- First of two stacked spinning discs that turn spray liquid into drops.
- It takes up to 5 L/min from a 4 mm hole above it, 19.5 mm off the axis, throws half off its rim and passes half to the disc below.
- Datum: the shaft's shoulder, 10 mm across. Below it the shaft is 5 mm with a flat 0.5 mm deep. The next disc's hub begins 12 mm below the datum.
- The fixed housing ends 3 mm above the datum.
- Speed up to 14,000 rpm. The motor gives 0.16 N m for both discs.
- Farm chemicals with fine grit; taken off for cleaning.
- 40,000 a year.

The torque sets the diameter. Bringing 0.083 kg/s to rim speed takes 0.083 x 1,466 x r², which uses up the motor's 0.16 N m at a radius of 36 mm. I take 31 mm, which asks 0.12 N m and gives 45 m/s at the rim.

Moulded acetal is light, resists wear and takes up little water; gating at the hub fills it evenly, which helps balance. The plate is 1.8 mm thick. Six vanes spin the liquid up, and six 10.2 mm windows between them, right under the feed's circle, are sized to let half of it fall through: they take up half the circle, where 8 mm ones would take up only 39%. The vanes start 22 mm from the axis, just outside the stream; if they ran in to the hub, they would strike some 60% of it at full flow and speed before it reached the plate. The plate too moves 7.8 mm while the stream, at 6.6 m/s, crosses its thickness, so straight-walled windows would catch three quarters of what enters them and could throw part of that back up. Their walls therefore flare by 45 degrees toward the underside, which turns what they catch downward. The even split is still to be tested.

Twenty-four teeth at the rim break up the sheet of liquid. Each weighs 0.049 g and is flung outward with about 3 N, which bends its root with some 6 MPa. The hub is 12 mm high to space the discs, and its lowest 5 mm carries the flat that drives it.

The model, in CadQuery:

```python
"""Upper disc. z runs up from the plate's underside; the shaft's shoulder, the datum, meets the hub's top at z = 12."""

import math
import cadquery as cq

FEED_R = 19.5
DISC_D = 62
DISC_H = 12
DISC_TEETH = 24
DISC_VANES = 6


def tan(degrees):
    return math.tan(math.radians(degrees))


def peg(d, z0, z1, draft=0.0):
    """A round boss or pin, d across at z0, that narrows toward z1 by the draft."""
    r0, r1 = d / 2, d / 2 - abs(z1 - z0) * tan(draft)
    if z1 < z0:
        z0, z1, r0, r1 = z1, z0, r1, r0
    return cq.Solid.makeCone(r0, r1, z1 - z0, cq.Vector(0, 0, z0))


def flatted(d, z0, z1):
    """A shaft or bore with one flat, 0.5 deep."""
    flat = d / 2 - 0.5
    half = math.sqrt((d / 2) ** 2 - flat**2)
    return (
        cq.Workplane("XY", origin=(0, 0, z0))
        .moveTo(flat, -half)
        .threePointArc((-d / 2, 0), (flat, half))
        .close()
        .extrude(z1 - z0)
    )


plate = cq.Workplane("XY").circle(DISC_D / 2).extrude(1.8)
hub = cq.Workplane(obj=peg(9.6, 1.8, DISC_H, 1))

vanes = (
    cq.Workplane("XY", origin=(0, 0, 1.8))
    .polarArray(24, 0, 360, DISC_VANES)  # they start at 22, just outside the feed's stream
    .rect(4, 1.2)
    .extrude(4.6 - 1.8)
)

tooth = cq.Workplane("XY").rect(2.4, 2).extrude(DISC_H - 2 - 1.8, taper=1).val()
teeth = (
    cq.Workplane("XY", origin=(0, 0, 1.8))
    .polarArray(DISC_D / 2 - 2, 0, 360, DISC_TEETH)
    .eachpoint(lambda loc: tooth.copy().moved(loc), True)
)

# the windows take up half the feed's circle and flare toward the underside
windows = (
    cq.Workplane("XY")
    .polarArray(FEED_R, 30, 360, DISC_VANES)
    .eachpoint(lambda loc: peg(10.2 - 2 * tan(45), 1.8 + 1, -1, -45).moved(loc), True)
)

result = (
    plate.union(hub)
    .union(vanes)
    .union(teeth)
    .cut(cq.Workplane(obj=peg(6, DISC_H, 5, 1)))
    .cut(flatted(5.06, -1, 6))
    .cut(windows)
)
```
